The cameras of a drone hang in a yoke that pitches between two towers. Design the yoke's side plate; the same plate should serve left and right. Origin on the pitch axis, y toward the tail, z up, cameras level.

At the axis, a motor or a bearing pin is fixed by four M3 screws at (±14, ±5), and a cable passes through the middle. A 20 mm square cross beam ends against the plate, centred at (59.1, 0), with M3 threads at (54.6, −4.5) and (63.6, 4.5).

Each tower holds a fixed 4 mm dowel at (−23.5, −22.7). The yoke turns from 15° up to 100° down, and the dowel must stop it a few degrees beyond. Keep everything within 83 mm of the axis, because the body is close behind.

Half the swinging weight is just under 20 N at full thrust; the motor gives 0.5 N m. 80 a year, dry use.

The loads are small: 20 N at 59 mm is 1.2 N m in the plane of the plate, around 1 MPa at the beam. So I can use a light, cheap sheet, 3 mm phenolic laminate, and rout the whole shape in one pass.

The end stop is cut into the plate. An arc slot of 32.7 mm radius, 5 mm wide, runs around the dowel's path. It spans 119°, the 115° of travel and 2° more at each end. At full motor torque the dowel presses with about 15 N.

The plate is 150 × 88 mm. It tapers toward the beam, and large corner radii keep its furthest point 81 mm from the axis. The cable hole is 10 mm, and the screws have 3.4 mm holes. Nothing is handed, so one plate fits both sides.

The model, in build123d:

```python
"""Yoke arm, drawn lying flat: x runs toward the tail, y runs up (the brief's y and z), and z runs through the thickness."""

import math
from build123d import *

PLATE, THICK = 2, 3
CENTRE_PLATE = 1.9
STOUT = 3.04
TUBE = 20
SHEET = 1.52
CLEAR_M3 = 3.4
LEG = 70
BUFFER = 20
Z_BOTTOM = LEG + BUFFER
Z_BAY = Z_BOTTOM + CENTRE_PLATE
CAGE_POST = 35
DAMPER_H = 10
Z_CRADLE = Z_BAY + SHEET + DAMPER_H
AXIS_Z = Z_BOTTOM + 42
DRIVE_H = 16
DRIVE_HOLES = (28, 10)
CABLE_BORE = 10
YOKE_TAIL = 15
TOWER_GAP = 55
TOWER_FOOT = Z_CRADLE + CENTRE_PLATE - AXIS_Z
BAR = 8
BAR_Y, BAR_Z = (TOWER_GAP - BAR) / 2, TOWER_FOOT + BAR / 2
PITCH_RANGE = (-15, 100)
OVERRUN = 2
STOP_PIN_D = 4
CAGE_FRONT = -45
CAGE_REAR = CAGE_FRONT + CAGE_POST + PLATE
CAGE_INSIDE = CAGE_REAR + CAGE_POST
CAGE_BACK = CAGE_INSIDE + STOUT
HUB_BACK = CAGE_BACK + STOUT
BEAM_Y = HUB_BACK + DRIVE_H + TUBE / 2
YOKE_OUTLINE = [(BEAM_Y + YOKE_TAIL, YOKE_TAIL, 10), (10, 46, 40), (-76, 46, 36), (-76, -42, 18), (10, -42, 40), (BEAM_Y + YOKE_TAIL, -YOKE_TAIL, 10)]
BEAM_SCREW = 4.5
UP = (0, 0, 1)


def both(points):
    """Each point and its twin across x = 0."""
    return [(side * p[0], *p[1:]) for p in points for side in (-1, 1)]


def rounded(corners):
    """A polygon of corners (x, y, radius)."""
    with BuildSketch() as outline:
        Polygon(*[corner[:2] for corner in corners], align=None)
        for x, y, radius in corners:
            fillet(outline.vertices().sort_by_distance((x, y, 0))[0], radius)
    return outline.sketch


def arc_slot(radius, start, sweep, width):
    """A slot along an arc about the origin."""
    with BuildSketch() as slot:
        with BuildLine():
            middle = CenterArc((0, 0), radius, start, sweep)
        SlotArc(middle, width)
    return slot.sketch


def holes(points, d):
    with Locations(*points):
        Circle(d / 2, mode=Mode.SUBTRACT)


DRIVE_POINTS = both([(DRIVE_HOLES[0] / 2, side * DRIVE_HOLES[1] / 2) for side in (-1, 1)])
BEAM_POINTS = [(side * BEAM_SCREW, side * BEAM_SCREW) for side in (-1, 1)]

stop = math.degrees(math.atan2(BAR_Z, -BAR_Y))
with BuildPart() as arm:
    with BuildSketch():
        add(rounded(YOKE_OUTLINE))
        holes(DRIVE_POINTS + [(BEAM_Y + y, z) for y, z in BEAM_POINTS], CLEAR_M3)
        holes([(0, 0)], CABLE_BORE)
        add(arc_slot(math.hypot(BAR_Y, BAR_Z), stop - PITCH_RANGE[1] - OVERRUN, PITCH_RANGE[1] - PITCH_RANGE[0] + 2 * OVERRUN, STOP_PIN_D + 1), mode=Mode.SUBTRACT)
    extrude(amount=THICK, dir=UP)

result = arm.part
```
